A servo under a fishing drone pulls a pin that drops the bait. We need the bracket that holds the servo and the pin's guide block to the hull; 2,500 a year, in salt spray.

Datum: hull axis on the flat belly, rear at +y, z up, mm.
- Hull: M3 inserts at (-15, 80) and (54, 78.5).
- Servo: body 38.6 x 18.8, centred at x = 44.3, z = -35, pointing forward. Its lugs' front face is at y = 96, with M3 holes 48 x 10 apart.
- Guide block: back face at y = 94, M3 threads at (-3, -32) and (10, -32). Its line slot, centred on x = 0 and 6 wide, opens downward from z = -39 and must stay free at the back.
- Camera collar in front: radius 71 near the belly, 79 from z = -31 to -37.

The line pulls 12 N down at y = 84. If the pin jams, the servo pushes up to 96 N against the guide.

One upright plate can serve both neighbours: the servo's lugs lie on its back face at y = 96 and the guide on its front face at 94. The plate is thus 2 mm thick, and the push of a jammed pin runs through it from servo to guide without loading the hull's screws.

A single bend turns the top forward into a foot for the two hull screws. The foot starts at y = 73, clear of the collar. I laser cut it from 5052-H32, which bends well at a 2 mm inner radius and resists salt, and anodise it. At this volume that avoids a press tool.

The line's 12 N acts 11 mm ahead of the plate's middle. At the bend this is 132 N mm on a section 94 x 2 mm, or 2 MPa, so jerks are no worry.

The window has 0.3 mm of play round the servo. Beside it the lower edge steps up to z = -38, which leaves the line slot open behind. Free corners are rounded by 3 mm so that line does not snag.

The model, in FreeCAD:

```python
"""Release frame."""

import math

import FreeCAD as App
import Part
from FreeCAD import Vector

CLEAR_D = 3.4
SERVO = (38.6, 34.9, 18.8)
SERVO_LUGS = (48, 10)
SERVO_SHAFT = 9.7
FRAME_T, FRAME_BEND, FRAME_X, FRAME_Y, FRAME_FRONT, FRAME_H, FRAME_STEP = 2, 2, (-21, 73), 94, 73, 50, (12, 38)
FRAME_SCREWS, FRAME_CORNER = [(-15, 80), (54, 78.5)], 3
CRANK_AT = (54, -35)
GUIDE_SCREWS = [(-3, -32), (10, -32)]
SERVO_X = CRANK_AT[0] - SERVO_SHAFT
LEG_SIDES = [(-1, -1), (1, -1), (1, 1), (-1, 1)]
SERVO_SCREW_AT = [(SERVO_X + sx * SERVO_LUGS[0] / 2, CRANK_AT[1] + sz * SERVO_LUGS[1] / 2) for sx, sz in LEG_SIDES]
FRAME_CORNERS = [(FRAME_X[1], -FRAME_H), (FRAME_STEP[0], -FRAME_H), (FRAME_STEP[0], -FRAME_STEP[1]), (FRAME_X[0], -FRAME_STEP[1])]
SERVO_WINDOW = (SERVO[0] + 0.6, SERVO[2] + 0.6)

(x0, x1), back = FRAME_X, FRAME_Y + FRAME_T
bend_y, bend_z = FRAME_Y - FRAME_BEND, -FRAME_T - FRAME_BEND


def bend(radius):
    """Quarter arc about the bend's centre, from the top to the back."""
    d = radius * math.sqrt(0.5)
    return Part.Arc(
        Vector(x0, bend_y, bend_z + radius),
        Vector(x0, bend_y + d, bend_z + d),
        Vector(x0, bend_y + radius, bend_z),
    ).toShape()


side = Part.Wire([
    Part.makePolygon([
        Vector(x0, bend_y, 0),
        Vector(x0, FRAME_FRONT, 0),
        Vector(x0, FRAME_FRONT, -FRAME_T),
        Vector(x0, bend_y, -FRAME_T),
    ]).Edges[i] for i in range(3)
] + [bend(FRAME_BEND)] + Part.makePolygon([
    Vector(x0, FRAME_Y, bend_z),
    Vector(x0, FRAME_Y, -FRAME_H),
    Vector(x0, back, -FRAME_H),
    Vector(x0, back, bend_z),
]).Edges + [bend(FRAME_BEND + FRAME_T)])
frame = Part.Face(side).extrude(Vector(x1 - x0, 0, 0))

window = Part.makeBox(
    SERVO_WINDOW[0], FRAME_T, SERVO_WINDOW[1],
    Vector(SERVO_X - SERVO_WINDOW[0] / 2, FRAME_Y, CRANK_AT[1] - SERVO_WINDOW[1] / 2),
)
step = Part.makeBox(
    x1 - x0, FRAME_T, FRAME_H,
    Vector(FRAME_STEP[0] - (x1 - x0), FRAME_Y, -FRAME_STEP[1] - FRAME_H),
)
holes = [
    Part.makeCylinder(CLEAR_D / 2, FRAME_T, Vector(x, FRAME_Y, z), Vector(0, 1, 0))
    for x, z in SERVO_SCREW_AT + GUIDE_SCREWS
]
holes += [Part.makeCylinder(CLEAR_D / 2, FRAME_T, Vector(x, y, -FRAME_T)) for x, y in FRAME_SCREWS]
for tool in [window, step] + holes:
    frame = frame.cut(tool)

corners = [Vector(x, FRAME_FRONT, -FRAME_T / 2) for x in FRAME_X]
corners += [Vector(x, FRAME_Y + FRAME_T / 2, z) for x, z in FRAME_CORNERS]
frame = frame.makeFillet(
    FRAME_CORNER,
    [e for e in frame.Edges if any(e.CenterOfMass.distanceToPoint(p) < 0.01 for p in corners)],
)

result = frame
Part.show(result)
```
